At the output of a robot's shoulder and ankle drives, one part turns the next link with up to 75 N m and holds the front ends of three planet pinions; 600 are needed a year, running in grease, and depths are from its front face. The link fits a 50 mm spigot to 2.4 mm depth, with six M4 screws on a 33 mm circle that enter 7 mm and a 4 mm dowel 21 mm off centre, and a bearing of 50 mm bore sits from 2.5 to 10.5 mm. The pinions, 8.9 mm over their teeth, stand on 18 mm radius from 12 to 20.4 mm deep inside a ring gear of 42.5 mm bore, with front needle bearings of 10 mm diameter and 6 mm length, and a rear support plate starts at 20.5 mm.

Each pinion pushes with 75 / 0.018 / 3 = 1.4 kN, shared between its front bearing and the rear plate. One 7075 piece serves as output flange and planet cage, so no joint lies between them. It is turned, then milled.

The flange ends 11.5 mm deep, which gives the needle cups full 6 mm seats. These lie between the blind M4 holes, with about 2 mm of metal beside each thread. A 53.5 mm shoulder stops the bearing's inner ring.

Behind it a 41 mm boss runs 0.7 mm clear of the ring gear. Three open pockets, with 1 mm round the teeth, leave posts that reach the rear plate. Each post has an M3 thread to clamp the plate and a 3 mm pin to take its sideways load. An 18 mm centre bore locates the plate.

The model, in CadQuery:

```python
"""Middle carrier."""

import cadquery as cq

GAP = 0.5
LEAD_IN = 0.5
CUP_PRESS = 0.04
BEARING_PRESS = 0.02
PIN_PRESS = 0.02
PINION_SHIFT = 0.4
PITCH = {3: 0.5, 4: 0.7}
PLANETS, PLATE_PIN_ANGLE = 3, 25

spigot, race_width, lip = 50, 8, 2
module, pinion, ring, width = 0.6, 12, 72, 8
needle = (6, 10, 6)
boss, pocket = 41, 18
plate_screw, plate_pin = (3, 8, 34.5), (3, 8)
output, output_count, dowel = (4, 12, 33, 5), 6, (4, 8, 21)

# levels from the output face down
race = (-GAP - lip, -GAP - lip - race_width)
flange = race[1] - 1
post = flange - GAP - width - GAP
floor = race[1] + 4
orbit = module * (ring - pinion) / 2
cup_seat = needle[1] - CUP_PRESS
pilot = spigot + BEARING_PRESS


def tip_diameter(module, teeth, shift):
    return module * (teeth + 2 + 2 * shift)


def bolt_circle(diameter, count, z=0, turn=0):
    """Places on a circle, half a step off the x axis."""
    return cq.Workplane("XY", origin=(0, 0, z)).polarArray(diameter / 2, 180 / count + turn, 360, count)


def tapped(places, m, depth, way):
    """The blind holes that a screw goes into, with room for the tap's lead and the chips."""
    lead = 1.5 * PITCH[m] + 0.25
    thread = depth + lead
    drilled = places.circle((m - PITCH[m]) / 2).extrude(way * (thread + lead), combine=False)
    return places.circle(m / 2).extrude(way * thread, combine=False).union(drilled)


part = (
    cq.Workplane("XZ")
    .polyline([
        (0, 0),
        (pilot / 2 - LEAD_IN, 0),
        (pilot / 2, -LEAD_IN),
        (pilot / 2, race[1]),
        (spigot / 2 + 1.75, race[1]),
        (spigot / 2 + 1.75, flange),
        (boss / 2, flange),
        (boss / 2, post),
        (pocket / 2 + 0.3, post),
        (pocket / 2, post + 0.3),
        (pocket / 2, floor),
        (0, floor),
    ])
    .close()
    .revolve(360, (0, 0, 0), (0, 1, 0))
)

# room for the planets, open at the boss's side, and their needle cups
room = tip_diameter(module, pinion, PINION_SHIFT) / 2 + 1
part = part.cut(
    cq.Workplane("XY", origin=(0, 0, post))
    .polarArray(orbit + boss / 4, 0, 360, PLANETS)
    .slot2D(boss / 2 + 2 * room, 2 * room)
    .extrude(flange - post)
)
part = part.cut(
    cq.Workplane("XY", origin=(0, 0, flange))
    .polarArray(orbit, 0, 360, PLANETS)
    .circle(cup_seat / 2)
    .extrude(needle[2])
)

# the plate's screws
m, length, circle = plate_screw
grip = needle[2] - m - 0.2
part = part.cut(tapped(bolt_circle(circle, PLANETS, post), m, length - grip, 1))

# A pin beside each of the plate's screws, half in the carrier's post: the pins take the planets' thrust.
part = part.cut(
    bolt_circle(circle, PLANETS, post, PLATE_PIN_ANGLE)
    .circle((plate_pin[0] - PIN_PRESS) / 2)
    .extrude(plate_pin[1] / 2)
)

# the output's screws and dowel
m, length, circle, grip = output
part = part.cut(tapped(bolt_circle(circle, output_count), m, length - grip, -1))
part = part.cut(
    cq.Workplane("XY")
    .center(-dowel[2], 0)
    .circle((dowel[0] - PIN_PRESS) / 2)
    .extrude(-dowel[1] / 2)
)

result = part
```
